To set how fast a washing brush runs, the user turns a needle that meters air at 0.5 bar, and we need the housing for it, 3,000 a year. Behind the front face, where the needle enters level, its M12 x 1 thread comes first, then a 7 x 1.8 mm O-ring that stays between 23 and 29 mm deep, and a cone that widens from 2 to 5 mm over a length of 6 mm and shuts at 46 mm; an M4 set screw at 19 mm must reach the needle's neck, 7.6 mm in diameter, to keep it from being unscrewed. Air comes from a regulator above at 55 mm depth and leaves to the left at 39 mm, each through a G1/4 nipple with a 17 mm hexagon seated 13.5 mm from the needle's axis, and the regulator with its fittings, about 0.4 kg, stands on the inlet.

The needle's thread, sealing bore and seat must share one axis, so they are cut on the lathe; the two ports are milled afterwards. 6061-T6 suits both operations and is light.

A 4 mm orifice opens at the bottom of a 10 mm bore, 46 mm deep. The needle's cone closes it after entering by 4 mm. Inlet air arrives behind the seat and leaves in front of it, with 2.8 mm of metal between the two port threads.

The O-ring is 10.6 mm across before it is squeezed. It passes the thread, enters an 11 mm mouth and is pressed into the 10 mm bore by a short cone, so no edge cuts it.

Round the ports the body is 34 mm in diameter. Flats 13.5 mm from the axis are then almost 21 mm wide, enough for the nipples' hexagons, 19.6 mm across corners. Round the needle's thread 24 mm is enough. The M4 hole for the keeper screw comes in from below.

CAD program (build123d, mm):

```python
"""Flow body. The front face is z = 0 and depths run to -z; as fitted, z lies level and +y points up."""

from math import radians, tan
from build123d import *

G14 = (13.157, 1.337)
M4 = (4, 0.7)
M12F = (12, 1)
PORT_SEAT = 21
PORT_TAP = 15.5
PORT_DRILL = 18
PORT_CORE = 11.8
FLOW_FLAT = 13.5
FLOW_IN = -55
FLOW_OUT = -39
FLOW = [(22, 0), (24, -1), (24, -23), (34, -26), (34, -66), (32, -67)]
FLOW_THREAD, FLOW_BORE, FLOW_SEAT, ORIFICE = 17, 10, -46, 4
FLOW_MOUTH = [(M12F[0] - M12F[1], 0), (M12F[0] - M12F[1], -21.5), (FLOW_BORE, -23)]  # leads the O-ring in
KEEPER_Z = -19
UP = (Align.CENTER, Align.CENTER, Align.MIN)


def frame(at, z, x):
    return Plane(at, x_dir=x, z_dir=z).location


def turned(outside, inside=None):
    """A solid of revolution about z, from outlines that run the same way."""
    inside = inside or [(0, outside[0][1]), (0, outside[-1][1])]
    with BuildPart() as part:
        with BuildSketch(Plane.XZ):
            Polygon(*[(d / 2, z) for d, z in outside + inside[::-1]], align=None)
        revolve(axis=Axis.Z)
    return part.part


def rod(d, z0, z1, bore=0):
    return turned([(d, z0), (d, z1)], [(bore, z0), (bore, z1)])


def drilled(d, z0, z1):
    """A hole from z0 to z1 with the 140 degree point beyond."""
    point = d / 2 * tan(radians(20)) * (1 if z1 > z0 else -1)
    return turned([(d, z0), (d, z1), (0, z1 + point)], [(0, z0)])


def port(thread=G14):
    """A flat seat at z = 0 with a tapped port under it."""
    with BuildPart() as cut:
        Box(PORT_SEAT, PORT_SEAT, 10, align=UP)
        add([rod(thread[0], -PORT_TAP, 0), drilled(PORT_CORE, 0, -PORT_DRILL)])
    return cut.part


AT_FLOW_IN = frame((0, FLOW_FLAT, FLOW_IN), (0, 1, 0), (1, 0, 0))
AT_KEEPER = frame((0, -4, KEEPER_Z), (0, -1, 0), (1, 0, 0))
AT_FLOW_OUT = frame((-FLOW_FLAT, 0, FLOW_OUT), (-1, 0, 0), (0, 1, 0))

with BuildPart() as body:
    add(turned(FLOW))
    add([rod(M12F[0], -FLOW_THREAD, 0), turned(FLOW_MOUTH), rod(FLOW_BORE, FLOW_SEAT, 0), drilled(ORIFICE, 0, FLOW_IN + 3)], mode=Mode.SUBTRACT)
    with Locations(AT_FLOW_IN, AT_FLOW_OUT):
        add(port(), mode=Mode.SUBTRACT)
    with Locations(AT_KEEPER):
        add(rod(M4[0], -2, 20), mode=Mode.SUBTRACT)  # a set screw keeps the needle in

result = body.part
```
